The thumb turns this upright roller to spark a lighter. Datum: top of the thrust washer it stands on, z up.

- Steel axle Ø2 through its full height, a loose pin shut in at both ends.
- Recess of radius 4.5 round the axis, open to the thumb on one corner; it ends at z 16.2 under a flat arm.
- The arm has a Ø3.9 hole, from z 16.2 to 17.5.
- Spark wheel above the arm, z 17.55 to 21.95, with a 3.1 square hole of corner radius 0.6. Turned one to one.
- A second arm closes the space at z 22.
- Thumb: 30 N sideways at mid-height; torque up to 40 N mm. It must not slip or scratch, and needs at least 14 mm of length.
- Bright finish. 2,000 a year.

I make it as large as the recess allows: Ø8.5, with 0.25 all round, and 15.8 tall, 0.4 short of the arm.

Grip comes from shallow cuts instead of teeth. Ring grooves divide it into eight bands, eight flutes cross them, and four fine lines mark each land. Flutes and lines run out at both ends, so they are milled straight through in eight indexes.

C360 brass turns well, runs well on steel and takes chrome. The bore is reamed to 2.03 over the full 15.8, so 30 N is only about 1 MPa on average. Higher up it opens to 2.2 to keep friction off the thin part.

A 3.7 sleeve passes through the arm and becomes a 3 mm square, with 0.1 play in the wheel. Its corners are left round by the sleeve. Torsion there is about 11 MPa. A 0.3 chamfer leads it into the wheel.

The model, in FreeCAD:

```python
"""Roller."""

from math import cos, radians, sin

import FreeCAD as App
import Part
from FreeCAD import Vector

PITCH, FLANK = 2, 22.5
NOTCH_H = 16.5
ROLLER_D = 8.5  # 0.25 clear of the recess all round
ROLLER_H = 15.8
BANDS = 8
FLUTES = 8
RING_DEPTH, RING_ROOT, FLUTE_DEPTH = 0.35, 0.1, 0.4
LINES, LINE_STEP, LINE_D, LINE_DEPTH = 4, 5, 0.8, 0.06  # fine upright lines on each land, so many degrees apart
SLEEVE_D = 3.7
SQUARE = 3
LEAD_IN = 0.3
END_PLAY, SLEEVE_BORE = 0.25, 2.2  # the roller bears on the axle below its sleeve
WASHER_T = 0.3
WHEEL_H = 4.4
WHEEL_Z = 1.35
AXLE_HOLE = 2.03
ROLLER_Z = WASHER_T - NOTCH_H
SQUARE_Z, SLEEVE_TOP = WHEEL_Z - END_PLAY - ROLLER_Z, WHEEL_Z + WHEEL_H - END_PLAY - ROLLER_Z
BAND = (ROLLER_H + RING_ROOT) / BANDS
Z_AXIS = Vector(0, 0, 1)


def polar(start, length, angle):
    return start + Vector(length * cos(radians(angle)), length * sin(radians(angle)), 0)


def line_centres():
    """Centres of the fine round grooves on the land that faces +x."""
    return [polar(Vector(), (ROLLER_D + LINE_D) / 2 - LINE_DEPTH, (i - (LINES - 1) / 2) * LINE_STEP) for i in range(LINES)]


# ring grooves; the outer two chamfer the ends
profile = [Vector(0, 0, 0)]
for i in range(BANDS):
    low, high = i * BAND, (i + 1) * BAND - RING_ROOT
    profile += [
        Vector(ROLLER_D / 2 - RING_DEPTH, 0, low),
        Vector(ROLLER_D / 2, 0, low + RING_DEPTH),
        Vector(ROLLER_D / 2, 0, high - RING_DEPTH),
        Vector(ROLLER_D / 2 - RING_DEPTH, 0, high),
    ]
profile.append(Vector(0, 0, ROLLER_H))
roller = Part.Face(Part.makePolygon(profile + [profile[0]])).revolve(Vector(), Z_AXIS, 360)
roller = roller.rotated(Vector(), Z_AXIS, FLANK)  # the seam falls in a flute

# flutes: V-grooves whose sides rise FLANK degrees from the tangent
flutes = []
for i in range(FLUTES):
    angle = FLANK + i * 360 / FLUTES
    root = polar(Vector(), ROLLER_D / 2 - FLUTE_DEPTH, angle)
    triangle = Part.makePolygon([
        root,
        polar(root, PITCH * 0.7, angle + FLANK - 90),
        polar(root, PITCH * 0.7, angle + 90 - FLANK),
        root,
    ])
    flutes.append(Part.Face(triangle).extrude(Vector(0, 0, ROLLER_H)))
roller = roller.cut(flutes)

# fine lines on the lands
lines = [
    Part.makeCylinder(LINE_D / 2, ROLLER_H, p).rotated(Vector(), Z_AXIS, i * 360 / FLUTES)
    for i in range(FLUTES)
    for p in line_centres()
]
roller = roller.cut(lines)

sleeve = Part.makeCylinder(SLEEVE_D / 2, SLEEVE_TOP)
top_edges = [e for e in sleeve.Edges if e.BoundBox.ZMin > SLEEVE_TOP - 0.01]
sleeve = sleeve.makeChamfer(LEAD_IN, top_edges)

# square that drives the wheel
around_square = Part.makeCylinder(ROLLER_D / 2, WHEEL_H, Vector(0, 0, SQUARE_Z)).cut(
    Part.makeBox(SQUARE, SQUARE, WHEEL_H, Vector(-SQUARE / 2, -SQUARE / 2, SQUARE_Z))
)
roller = roller.fuse(sleeve.cut(around_square))

axle_hole = Part.makeCylinder(AXLE_HOLE / 2, SLEEVE_TOP + 2, Vector(0, 0, -1))
sleeve_bore = Part.makeCylinder(SLEEVE_BORE / 2, SLEEVE_TOP - ROLLER_H + 1, Vector(0, 0, ROLLER_H))

result = roller.cut(axle_hole.fuse(sleeve_bore)).removeSplitter()
Part.show(result)
```
